Floor of a drone's electronics bay. Stations run aft from the nose, y is measured from the centre line.
- It spans from a bulkhead face at station 607 mm to another at 866. Its top lies 40 mm below the fuselage axis. Both bulkheads can be slotted.
- The shell leaves about 65 mm to each side in front and 35 behind.
- Above: four M3 spacers at stations 672 and 728, y = ±28, carrying decks with autopilot and radios.
- Below: a motor controller, 56 x 32 mm, on two M3 screws at stations 757 and 781, y = 0; and a rangefinder on M3 spacers at station 632, y = ±18.
- The controller's leads must rise through the floor near station 845.
- Equipment: about 0.24 kg, at up to 3.8 g.
- 150 needed yearly.

Equipment on both faces and a span of 259 mm call for a light, stiff plate. I use 3 mm birch plywood, laser-cut with all its holes in one pass. Its face grain must run fore and aft: across the grain, three-ply this thin has less than a tenth of the stiffness.

At 3.8 g the load is 0.24 x 9.81 x 3.8 = 9 N. Taken at mid-span as the worst place, the moment is 9 x 259 / 4 = 580 N mm. The narrowest section, beside the rear window, is about 29 mm wide, and even this full moment would give it only some 13 MPa.

The outline narrows from 84 mm in front to 52 behind, and stays clear of the shell. Two 14 mm tabs at each end enter the bulkheads and are glued, which sets the floor's height without a jig.

The screw holes are 3.4 mm. A 24 x 26 mm window at station 846 lets the controller's leads through. A larger one, 64 x 36 mm between the spacers, saves some 5 g.

The part in CadQuery (millimetres):

```python
"""Avionics floor. x is the station, y is measured from the centre line; z = 0 lies midway through the plate, 41.5 below the fuselage axis."""

import cadquery as cq

PLY = 3
BAY_FRAME = 604
AFT_FRAME = 866
TAB_W = 14
FLOOR_TABS = (26, 14)
STACK_AT = 700
STACK_HOLES = (28, 28)
RANGER_AT, RANGER_EARS = 632, 18
CONTROLLER_AT = 769
CONTROLLER_SCREWS = 12
M3_CLEAR = 3.4


def four(x, y, middle=0):
    return [(middle + i * x, j * y) for i in (-1, 1) for j in (1, -1)]


def window(x, y, length, width, corner):
    """Round-cornered window: x, y, length, width, corner radius."""
    return cq.Workplane("XY").box(length, width, 2 * PLY).edges("|Z").fillet(corner).translate((x, y, 0))


def deck(rows, front_tab, rear_tab):
    """A deck between two bulkheads, through (station, half width) rows, with its tabs."""
    outline = [(x, -y) for x, y in rows] + rows[::-1]
    spots = [(x, side * y) for x, y in ((rows[0][0], front_tab), (rows[-1][0], rear_tab)) for side in (1, -1)]
    tabs = cq.Workplane("XY").pushPoints(spots).rect(2 * PLY, TAB_W).extrude(PLY / 2, both=True)
    return cq.Workplane("XY").polyline(outline).close().extrude(PLY / 2, both=True).union(tabs)


holes = (
    cq.Workplane("XY")
    .pushPoints(
        four(*STACK_HOLES, STACK_AT)
        + [(RANGER_AT, RANGER_EARS), (RANGER_AT, -RANGER_EARS)]
        + [(CONTROLLER_AT + d, 0) for d in (-CONTROLLER_SCREWS, CONTROLLER_SCREWS)]
    )
    .circle(M3_CLEAR / 2)
    .extrude(PLY, both=True)
)

result = (
    deck([(BAY_FRAME + PLY, 42), (750, 38), (AFT_FRAME, 26)], *FLOOR_TABS)
    .cut(window(STACK_AT - 10, 0, 64, 36, 10))
    .cut(window(846, 0, 24, 26, 8))
    .cut(holes)
)
```
